We need a separator for the blade stack of a pocket tool: one at each wall and one between each pair of the four blades. When one blade is swung out, the separator must not turn with it and drag the next one along; the drag is only about 3 N mm.

It sits on a 3.9 mm post. The blades total 6.8 mm in thickness and the channel is 10.9 mm wide inside; the whole stack should be solid to about 0.1 mm. Below the post, 4.1 mm from its centre, lies a flat leaf spring that reaches 4 mm to one side and 6.4 mm to the other. A moving blade pushes it back to 4.42 mm. Above the post, stay within 5 mm. Water and pocket dust get in. Five per tool makes 1,000,000 a year.

The leaf spring is the one thing nearby that doesn't turn, so the washer takes its key from that. Its lower side is a straight foot 7.2 mm wide, 4.05 mm below the post's centre and 0.05 mm clear of the leaf at rest. To turn, a corner would have to pass at a radius of about 5.2 mm, and the leaf is never pushed back beyond 4.42.

Five washers of 0.8 mm add 4.0 mm to the blades' 6.8, which makes 10.8 mm in the 10.9 mm channel.

At a million a year it should be a plain flat blank: pierced and blanked from 304 stainless sheet, then tumbled so that no burr scratches the blades. The hole is 4 mm. The rim round it is at least 1.6 mm, twice the thickness, so it stays flat in the die. The upper side is rounded, since nothing there needs corners.

CAD program (CadQuery, mm):

```python
"""Washer."""

import cadquery as cq

PIVOT_HOLE = 4
WASHER_R, WASHER_FOOT, WASHER_T = 3.6, -4.05, 0.8  # its square foot stands over the leaf, so that it can't turn and drag the next implement out

result = (
    cq.Workplane("XY")
    .center(0, (WASHER_R + WASHER_FOOT) / 2)
    .rect(2 * WASHER_R, WASHER_R - WASHER_FOOT)
    .extrude(WASHER_T / 2, both=True)
    .edges("|Z and <Y")
    .fillet(0.5)
    .edges("|Z and >Y")
    .fillet(3.4)
    .faces(">Z")
    .workplane(origin=(0, 0, 0))
    .hole(PIVOT_HOLE)
)
```
